A sliding 14 mm bar passes through the flat chip cover of a milling fixture. A bought wiper, 14 x 20 x 3 mm, must seal round it, and this part holds that wiper.

- It lies on the cover; two M4 button-head screws, heads 7.6 mm across, pass through it and the cover, 18 mm either side of the bar's axis.
- The bar hangs on a cylinder mounted in clearance holes, so it may stand about 0.4 mm off its nominal place. The wiper must still run centred.
- The wiper's heel rests on the cover.
- From 10 mm outboard of the bar, a nest overhangs 7 mm above the cover.
- Load: wiper friction only.
- Emulsion and aluminium chips.
- 120 a year, replaceable on the bench.

Centring comes first: the bar itself should place the gland before the screws are tightened. The M4 screws therefore pass 5 mm holes, which give 0.5 mm of float each way, and the 7.6 mm heads still cover them.

Three millimetres of 5052-H32 sheet match the wiper's height, so it is pressed in flush with its heel on the cover, and the gland stays well under the nest. The outline is a rounded diamond, 28 mm wide and 46 mm long. It follows the 20 mm seat and the two screws, with about 3 mm of wall beside the seat and 2.5 mm round the screw holes.

A laser cuts the outline and holes. Its edge is too rough for a press fit, so the seat is cut under size and bored to H8, with a 0.3 mm lead-in. Anodising follows.

The part in build123d (millimetres):

```python
"""Wiper gland. Its wiper is pressed in flush, and stands on the chip cover."""

from build123d import *

EDGE = 0.5  # chamfer of a hole's mouth where no other is given; no hole here takes it
LEAD = 0.3  # lead-in of small fits
WIPER_H = 3
COVER_SCREW_Y = 18
BAR_WIPER_D = 20
GLAND_W, GLAND_T, GLAND_R = 28, WIPER_H, 5
GLAND_HOLE = 5  # the gland centres itself on the bar before the cover screws are tightened
SIDES = (1, -1)
GLAND_HOLES = [(0, side * COVER_SCREW_Y) for side in SIDES]
DOWN = (Align.CENTER, Align.CENTER, Align.MAX)


def from_top(z, points):
    """Places for holes that go down from the face at z."""
    return Locations(*[(x, y, z) for x, y in points])


def mouth(d, size=EDGE):
    """Chamfers the mouth of a hole."""
    Cone(d / 2, d / 2 + size, size, align=DOWN, mode=Mode.SUBTRACT)


def bore(d, depth, lead=0):
    """A through or flat-bottomed hole."""
    Cylinder(d / 2, depth, align=DOWN, mode=Mode.SUBTRACT)
    if lead:
        mouth(d, lead)


waist = [(side * (GLAND_W / 2 - GLAND_R), 0) for side in SIDES]
with BuildPart() as gland:
    with BuildSketch():
        Polygon(waist[0], GLAND_HOLES[0], waist[1], GLAND_HOLES[1], align=None)
        offset(amount=GLAND_R)
    extrude(amount=GLAND_T)
    with from_top(GLAND_T, [(0, 0)]):
        bore(BAR_WIPER_D, GLAND_T, LEAD)  # H8
    with from_top(GLAND_T, GLAND_HOLES):
        bore(GLAND_HOLE, GLAND_T)

result = gland.part
```
